This link joins shoulder and elbow of a painting robot and hides the cables between them. Datum: shoulder axis, along y; z towards the elbow.

- Shoulder reducer's output: face y = 40, 168 mm across, fifteen M12 on 128, approached from the right.
- Room at the shoulder: between fixed faces at y = −111 and 71. A 160 × 12 mm shaft seal sits on the axis at the right, and cables enter through it.
- Elbow axis: parallel, z = 850.
- Elbow reducer: flange face y = −4, pilot 150, twelve M8 on 167, from the right.
- Elbow motor: face y = 42, pilot 110, four M8 on 145, from the left; it ends at y = 154.
- The next link sweeps round the elbow: stay inside 214 mm diameter there, except towards the shoulder, and left of y = −35.
- Shoulder stop: one fixed buffer, 44 mm across, from y = −28 to −3. It stands 148.5 mm from the axis, behind it and 29° below the horizontal. The link swings from 50° back to 100° forward of upright.
- Elbow stop: this link carries its M16 buffer, facing right.
- Peak torque: 4,000 N m at the shoulder, 1,500 N m at the elbow.
- Every kilogram loads the drives.
- Purged inside.
- 300 a year.

Torque, low weight and a cable duct all point to a closed hollow section. I cast it in A356 with a sand core and walls of 8 to 10 mm. Iron with the same walls would weigh 2.6 times as much.

The shank is about 176 mm wide at the shoulder and 156 at the elbow. It cranks some 95 mm to the left, from one drive's plane to the other's. The 176 × 150 mm section near the root has a modulus of about 250,000 mm³. There 4,000 N m gives 16 MPa, so stiffness and casting set the wall.

The root is a 250 mm barrel from y = −108 to 68, 3 mm clear of each neighbour. A 24 mm web in it takes the reducer's screws. Two dogs stand on its outside.

The elbow barrel is 208 mm across and holds reducer and motor back to back. It opens to the left, with a window running down the shank for the motor's cables. Each end is milled from both sides.

The elbow barrel keeps 3 mm to the next link, which sweeps round it. A cast pad reaching 106 mm from the axis would leave 1 mm, too little between two raw castings. The model does have a small pad there (`HEAD_PAD_ANGLES`), because without it the solid didn't build in 90 s. It stays within the barrel's largest radius, 104 mm, and so takes none of the 3 mm. Nothing is fixed to it, and the pattern leaves it off.

The part in FreeCAD (millimetres):

```python
"""Lower arm."""

import math

import FreeCAD as App
import Part
from FreeCAD import Vector

WAYS = {"+X": Vector(1, 0, 0), "-X": Vector(-1, 0, 0), "+Y": Vector(0, 1, 0), "-Y": Vector(0, -1, 0), "+Z": Vector(0, 0, 1), "-Z": Vector(0, 0, -1)}
PITCH = {3: 0.5, 4: 0.7, 5: 0.8, 6: 1, 8: 1.25, 10: 1.5, 12: 1.75, 16: 2, 20: 2.5, 25: 1.5}
CLEAR = {3: 3.4, 4: 4.5, 5: 5.5, 6: 6.6, 8: 9, 10: 11, 12: 13.5, 16: 17.5, 20: 22}  # ISO 273, medium


class Holes:
    """Drilled holes in the face at level that looks along way. kind: through, pointed, flat, tapped or tapped through."""

    def __init__(self, name, way, level, at, d, depth, kind="through"):
        self.name, self.way, self.level, self.at = name, way, level, at
        self.d, self.depth, self.kind = d, depth, kind


class Seat:
    """A round recess; one that locates something has a lead-in."""

    def __init__(self, name, way, level, at, d, depth, lead=0.8):
        self.name, self.way, self.level, self.at = name, way, level, at
        self.d, self.depth, self.lead = d, depth, lead


class Flat:
    """A machined face: inside the corners, all is cleared from level up to over above it."""

    def __init__(self, name, way, level, corners, over=6):
        self.name, self.way, self.level = name, way, level
        self.corners, self.over = corners, over


class Servo:
    def __init__(self, pilot, circle):
        self.pilot, self.circle = pilot, circle


class Reducer:
    def __init__(self, flange, case, carrier, flange_to, case_circle, carrier_circle, carrier_screw, carrier_screws):
        self.flange, self.case, self.carrier = flange, case, carrier
        self.flange_to, self.case_circle = flange_to, case_circle
        self.carrier_circle, self.carrier_screw, self.carrier_screws = carrier_circle, carrier_screw, carrier_screws


def polar(radius, angle, about=(0, 0)):
    return about[0] + radius * math.cos(math.radians(angle)), about[1] + radius * math.sin(math.radians(angle))


def ring(circle, count, first=0, about=(0, 0)):
    return [polar(circle / 2, first + 360 * k / count, about) for k in range(count)]


def grid(us, vs):
    return [(u, v) for u in us for v in vs]


def disc(d, about=(0, 0)):
    return [(*about, d / 2)]


def oblong(u0, u1, v0, v1, r):
    return [(u1 - r, v0 + r, r), (u1 - r, v1 - r, r), (u0 + r, v1 - r, r), (u0 + r, v0 + r, r)]


def grown(corners, by):
    return [(u, v, r + by) for u, v, r in corners]


LOWER_ARM = 850
STOCK = 3  # on cast faces that are machined
DRAFT = math.tan(math.radians(1.2))
ARM_WALL = 8
SPOT = 2  # depth of a spot face
ELBOW_SERVO = Servo(110, 145)
L_REDUCER = Reducer(238, 202, 168, 70, 220, 128, 12, 15)
U_REDUCER = Reducer(183, 150, 120, 48, 167, 92, 10, 9)
CASE_SCREWS = 12  # the reducers' screws are evenly spaced on one circle each
L_WASHER = (13, 24, 3)
DOWEL = 8
ZERO_PIN = 6
SMALL_BUFFER = (16, 34, 20)


def case_holes(unit, about=(0, 0)):
    return ring(unit.case_circle, CASE_SCREWS, 180 / CASE_SCREWS, about)


def carrier_holes(unit):
    return ring(unit.carrier_circle, unit.carrier_screws)


def carrier_dowel(unit):
    return [(-unit.carrier_circle / 2 + 10, 0)]


def carrier_mount(unit, way, back, level, web, spot_d):
    """The seat, dowel hole and screw holes that take a reducer's carrier on a web."""
    sign = 1 if way[0] == "+" else -1
    behind = level - sign * web
    return {"carrier": Seat("carrier seat", way, level + sign * 4, (0, 0), unit.carrier, 4),
            "dowel": Holes("carrier dowel", way, level, carrier_dowel(unit), DOWEL, 10, "pointed"),
            "spots": Holes("spot faces", back, behind - sign * 2 * SPOT, carrier_holes(unit), spot_d, 2 * SPOT, "flat"),
            "bolts": Holes("carrier screws", back, behind, carrier_holes(unit), CLEAR[unit.carrier_screw], web + 4)}


def buffer_cuts(size, way, level, at):
    """The pad and thread of a stop buffer."""
    screw, d, _ = size
    return {"buffer spot": Holes("spot face", way, level + (2 * SPOT if way[0] == "+" else -2 * SPOT), [at], d + 4, 2 * SPOT, "flat"),
            "buffer": Holes("stop buffer", way, level, [at], screw, 1.75 * screw, "tapped")}


def zero_hole(way, level, at, depth=5):
    """One of the two holes across a joint; the mastering gauge enters both only at the joint's zero."""
    return Holes("zero gauge", way, level, [at], ZERO_PIN, depth, "pointed")


def grease_port(name, way, level, at, length, d=7):
    """A plugged passage from outside to a reducer's gear room."""
    return {name: Holes("grease port", way, level, [at], 10, 17, "tapped"), f"{name} way": Holes("grease passage", way, level, [at], d, length, "pointed")}


def grease_outlet(face, rim, x, y, z):
    """The way for old grease from a carrier's bore, through the web between two screws, to a plug in the arm's rim."""
    return {**grease_port("vent", "-Z", -rim, (x, y), rim + z, 7.5), "vent mouth": Holes("grease passage", "+Y", face, [(x, z)], 9, face - y + 3, "pointed")}


def clamp_cuts(level, *at, depth=16):
    """The pads and threads of conduit clamps on a right-hand side."""
    return {"clamp spot": Holes("spot face", "-Y", level - 2 * SPOT, at, 28, 2 * SPOT, "flat"), "clamp": Holes("conduit clamp", "-Y", level, at, 8, depth, "tapped through")}


BAR_D, TIE_D, TIE_LENGTH = 14, 13, 36  # cast bars, and the horns on them that take the cable ties
L_CARRIER_Y = 40
L_ZERO = (135, 105)  # radius, angle
TONGUE_Y = -62
ROOT_SEAL = (130, 160, 12)  # bore, outside, width
ROOT_D, ROOT_Y, ROOT_WEB, ROOT_CORE = 250, (-108, 68), 24, 154
SHANK = [(60, 88, -102, 63), (160, 88, -84, 66), (260, 87, -66, 90), (360, 85, -56, 105), (460, 83, -48, 118),
         (560, 81, -32, 140), (660, 80, -12, 151), (760, 79, -4, 152), (860, 78, -2, 152)]  # z, half width, right and left side
SHANK_R, ARM_PARTING = 30, 30
DOG_R, DOG_ANGLES = 150, [(-40, 54), (122, 150)]
HEAD_AT, HEAD_D, HEAD_Y = (0, LOWER_ARM), 208, (-32, 155)
U_CARRIER_Y, U_MOTOR_Y = -52, 42
TAIL_HALF = 48
TAIL_Z = 622
CAP_SCREWS = grid((-39, 39), (640, 728))
ROOT_TIE, HEAD_BAR = (-86, TONGUE_Y, 60), (88, 668)  # a horn in reach of the root's opening; a bar under the elbow cap, y and z
U_BUFFER_AT = polar(123, -112, HEAD_AT)
ELBOW_NOZZLE_AT, ELBOW_NOZZLE_Y = (-20, 748), 120
ARM_PAD_HOLES = [(-32, 590), (32, 590)]
HEAD_PAD_ANGLES = (109, 115)  # of a pad that only helps the solid to build; the pattern leaves it off
LOWER_ARM_CUTS = {
    "cap face": Flat("cap face", "+Y", HEAD_Y[1], oblong(-150, 150, TAIL_Z - 40, LOWER_ARM + 150, 40)),
    "motor face": Seat("U motor face", "+Y", U_MOTOR_Y + STOCK, HEAD_AT, 168, STOCK, 0),
    "motor pilot": Seat("U motor pilot", "+Y", U_MOTOR_Y, HEAD_AT, ELBOW_SERVO.pilot, 27),
    "motor": Holes("U motor screws", "+Y", U_MOTOR_Y, ring(ELBOW_SERVO.circle, 4, 45, HEAD_AT), 8, 15, "tapped"),
    "nozzle": Holes("purge nozzle", "+Y", ELBOW_NOZZLE_Y, [ELBOW_NOZZLE_AT], 6, BAR_D, "tapped through"),
    "cap": Holes("cap screws", "+Y", HEAD_Y[1], CAP_SCREWS, 6, 13, "tapped"),
    "pad": Holes("equipment holes", "+Y", 146, ARM_PAD_HOLES, 6, 14, "tapped"),
    "seal": Seat("seal seat", "-Y", ROOT_Y[0], (0, 0), ROOT_SEAL[1], ROOT_SEAL[2] + 1),
    **carrier_mount(L_REDUCER, "+Y", "-Y", L_CARRIER_Y, ROOT_WEB, L_WASHER[1] + 1),
    **grease_outlet(L_CARRIER_Y, ROOT_D / 2, 6.5, L_CARRIER_Y - ROOT_WEB / 2, -21),
    "u flange": Seat("U reducer recess", "-Y", HEAD_Y[0], HEAD_AT, U_REDUCER.flange + 3, U_CARRIER_Y + U_REDUCER.flange_to - HEAD_Y[0], 0),
    "u pilot": Seat("U reducer pilot", "-Y", U_CARRIER_Y + U_REDUCER.flange_to, HEAD_AT, U_REDUCER.case, 23),
    "u case": Holes("U reducer screws", "-Y", U_CARRIER_Y + U_REDUCER.flange_to, case_holes(U_REDUCER, HEAD_AT), 8, 20, "tapped"),
    "l zero": zero_hole("+Y", 64, polar(*L_ZERO), 7), "u zero": zero_hole("-X", -HEAD_D / 2, (HEAD_Y[0] + 14, LOWER_ARM)),
    **buffer_cuts(SMALL_BUFFER, "-Y", HEAD_Y[0] + SPOT, U_BUFFER_AT), **grease_port("u fill", "+X", HEAD_D / 2 + 0.5, (29, LOWER_ARM), 52),
    **clamp_cuts(-92, (-20, 380), depth=50)}


def level(axis, at):
    """The sketch plane across an axis; its coordinates are the other two, in their order."""
    return {"X": App.Placement(Vector(at, 0, 0), App.Rotation(Vector(1, 1, 1), 120)),
            "Y": App.Placement(Vector(0, at, 0), App.Rotation(Vector(1, 0, 0), 90)),
            "Z": App.Placement(Vector(0, 0, at), App.Rotation())}[axis[-1]]


def spot(axis, at, point):
    return level(axis, at).multVec(Vector(point[0], point[1], 0))


def arcs(corners):
    """Start, middle and end of the arc at each corner (u, v, radius), anticlockwise."""
    normals = []
    for (u0, v0, r0), (u1, v1, r1) in zip(corners, corners[1:] + corners[:1]):
        normals.append(math.degrees(math.atan2(v1 - v0, u1 - u0) - math.acos((r0 - r1) / math.hypot(u1 - u0, v1 - v0))))
    found = []
    for k, (u, v, r) in enumerate(corners):
        sweep = (normals[k] - normals[k - 1]) % 360
        found.append([Vector(*polar(r, normals[k - 1] + sweep * part, (u, v)), 0) for part in (0, 0.5, 1)])
    return found


def sketch(axis, at, corners):
    """A face of arcs and their tangents."""
    if len(corners) == 1:
        u, v, r = corners[0]
        edges = [Part.Circle(Vector(u, v, 0), Vector(0, 0, 1), r).toShape()]
    else:
        bends, edges = arcs(corners), []
        for bend, following in zip(bends, bends[1:] + bends[:1]):
            edges += [Part.Arc(*bend).toShape(), Part.LineSegment(bend[2], following[0]).toShape()]
    face = Part.Face(Part.Wire(edges))
    face.Placement = level(axis, at)
    return face


def prism(axis, start, end, corners):
    return sketch(axis, start, corners).extrude(WAYS["+" + axis] * (end - start))


def blend(axis, rows, ruled=True):
    return Part.makeLoft([sketch(axis, at, corners).OuterWire for at, corners in rows], True, ruled, False, 8)


def drafted(axis, start, end, corners):
    """A prism that narrows toward its end."""
    return blend(axis, [(start, corners), (end, grown(corners, -abs(end - start) * DRAFT))])


def barrel(axis, start, parting, end, corners):
    """A prism that narrows both ways from a mould's parting."""
    return blend(axis, [(at, grown(corners, -abs(at - parting) * DRAFT)) for at in (start, parting, end)])


def bosses(axis, start, end, d, places):
    return [prism(axis, start, end, disc(d, at)) for at in places]


def spun(points):
    """A solid round z through points (radius, z)."""
    corners = [Vector(r, 0, z) for r, z in points]
    return Part.Face(Part.makePolygon(corners + corners[:1])).revolve(Vector(0, 0, 0), Vector(0, 0, 1), 360)


def places(cut):
    """Where each hole's mouth lies, with z out of the metal."""
    turn = App.Rotation(Vector(0, 0, 1), WAYS[cut.way])
    return [App.Placement(spot(cut.way, cut.level, at), turn) for at in (cut.at if isinstance(cut, Holes) else [cut.at])]


def drilled_depth(cut):
    """How deep the drill's full diameter goes ahead of a tap."""
    return cut.depth + 2 * PITCH[cut.d]


def machine(piece, *cuts):
    """Cuts faces, seats and holes into the piece."""
    tools = []
    for cut in cuts:
        if isinstance(cut, Flat):
            tools.append(sketch(cut.way, cut.level, cut.corners).extrude(WAYS[cut.way] * cut.over))
        else:
            r = cut.d / 2
            if isinstance(cut, Seat):
                side = [(r + cut.lead, STOCK), (r + cut.lead, 0), (r, -cut.lead), (r, -cut.depth)] if cut.lead else [(r, STOCK), (r, -cut.depth)]
            else:
                side = [(r, 0), (r, -cut.depth)]
                if cut.kind == "tapped":
                    core = r - PITCH[cut.d] / 2
                    side += [(core, -cut.depth), (core, -drilled_depth(cut))]
            point_depth = r / math.tan(math.radians(59)) if isinstance(cut, Holes) and cut.kind == "pointed" else 0
            tool = spun([(0, side[0][1]), *side, (0, side[-1][1] - point_depth)])
            tools += [tool.transformed(place.toMatrix()) for place in places(cut)]
    return piece.cut(tools).removeSplitter()


def clamp_boss(cuts, length):
    return [blend("Y", [(cuts["clamp"].level + rise, disc(24 + 2 * rise * DRAFT, at)) for rise in (-SPOT, length)]) for at in cuts["clamp"].at]


def shank():
    """Each half has draft from the parting."""
    halves = []
    for side in (1, -1):
        rows = [(z, oblong(-half, half, right - 40 * (side > 0), left + 40 * (side < 0), SHANK_R)) for z, half, right, left in SHANK]
        halves.append(blend("Z", [(z, [(x + math.copysign(1, x) * (1 - side * (y - ARM_PARTING) * DRAFT), y, r) for x, y, r in corners]) for z, corners in rows], ruled=False))
    return halves[0].common(halves[1])


def lower_arm_skin():
    dog = Part.Face(Part.makePolygon([Vector(115, -52, 0), Vector(DOG_R, -34, 0), Vector(DOG_R, 4, 0), Vector(115, 52, 0), Vector(115, -52, 0)]))
    origin, axis = Vector(0, 0, 0), Vector(0, 1, 0)
    parts = [
        barrel("Y", ROOT_Y[0], ARM_PARTING, ROOT_Y[1], disc(ROOT_D)),
        barrel("Y", HEAD_Y[0], ARM_PARTING, HEAD_Y[1] + STOCK, disc(HEAD_D, HEAD_AT)),
        prism("Y", HEAD_Y[1] - 20, HEAD_Y[1] + STOCK, oblong(-TAIL_HALF, TAIL_HALF, TAIL_Z, LOWER_ARM, 10)),
        *[dog.rotated(origin, axis, -end).revolve(origin, axis, end - start) for start, end in DOG_ANGLES],
        drafted("Y", 14, HEAD_Y[0], disc(36, U_BUFFER_AT) + disc(46, HEAD_AT)),
        prism("Y", 62, 82, [(*polar(HEAD_D / 2 - 2, angle, HEAD_AT), 2) for angle in HEAD_PAD_ANGLES]),  # within the barrel's largest radius
        *clamp_boss(LOWER_ARM_CUTS, 44)]
    skin = shank()
    for part in parts:
        skin = skin.fuse(part).removeSplitter()
    return skin


def lower_arm_room():
    web, flange_y = L_CARRIER_Y - ROOT_WEB - SPOT, U_CARRIER_Y + U_REDUCER.flange_to
    room = blend("Z", [(z, grown(oblong(-half, half, right, left, SHANK_R), -ARM_WALL - 1)) for z, half, right, left in SHANK], ruled=False)
    room = room.cut([
        prism("Y", web, 100, disc(ROOT_D - 12)),
        prism("Y", ROOT_Y[0], ROOT_Y[0] + 20, disc(ROOT_D - 12)),
        prism("Y", HEAD_Y[0], U_MOTOR_Y + STOCK, disc(HEAD_D - 4, HEAD_AT)),
        prism("Y", HEAD_Y[0], 14, disc(34, U_BUFFER_AT) + disc(44, HEAD_AT)),
        prism("Y", ELBOW_NOZZLE_Y - BAR_D, ELBOW_NOZZLE_Y, disc(BAR_D, ELBOW_NOZZLE_AT) + disc(BAR_D, (-80, ELBOW_NOZZLE_AT[1]))),
        *bosses("Y", 122, 160, 20, ARM_PAD_HOLES),
        *bosses("Y", 48, 100, 18, [polar(*L_ZERO)]),
        *bosses("Y", 132, 160, 20, CAP_SCREWS),
        *bosses("X", -100, 100, BAR_D, [HEAD_BAR]),
        *bosses("Z", HEAD_BAR[1] - TIE_LENGTH, HEAD_BAR[1], TIE_D, [(0, HEAD_BAR[0])])])
    room = room.fuse(prism("Y", ROOT_Y[0] + 20, web, disc(ROOT_D - 24))).removeSplitter()
    room = room.cut([
        *bosses("X", -ROOT_D / 2, ROOT_TIE[0] + 7, BAR_D, [ROOT_TIE[1:]]),
        *bosses("Z", ROOT_TIE[2] - TIE_LENGTH, ROOT_TIE[2], TIE_D, [ROOT_TIE[:2]])])
    openings = [
        prism("Y", ROOT_Y[0] - 1, web, disc(ROOT_CORE)),
        prism("Y", L_CARRIER_Y + 4, ROOT_Y[1] + 1, disc(L_REDUCER.case + 8)),
        prism("Y", U_MOTOR_Y + STOCK, HEAD_Y[1] + STOCK + 1, disc(176, HEAD_AT)),
        prism("Y", 120, HEAD_Y[1] + STOCK + 1, oblong(-28, 28, TAIL_Z + 30, LOWER_ARM, 10))]
    for d, end in ((U_REDUCER.flange + 3, flange_y), (U_REDUCER.case, flange_y + 28)):
        openings += bosses("Y", HEAD_Y[0] - 1, end - STOCK, d - 2 * STOCK, [HEAD_AT])
    for opening in openings:
        room = room.fuse(opening).removeSplitter()
    return room


skin = lower_arm_skin()
room = lower_arm_room()
cuts = LOWER_ARM_CUTS

piece = skin.cut(room).removeSplitter()
result = machine(piece, *cuts.values())
Part.show(result)
```
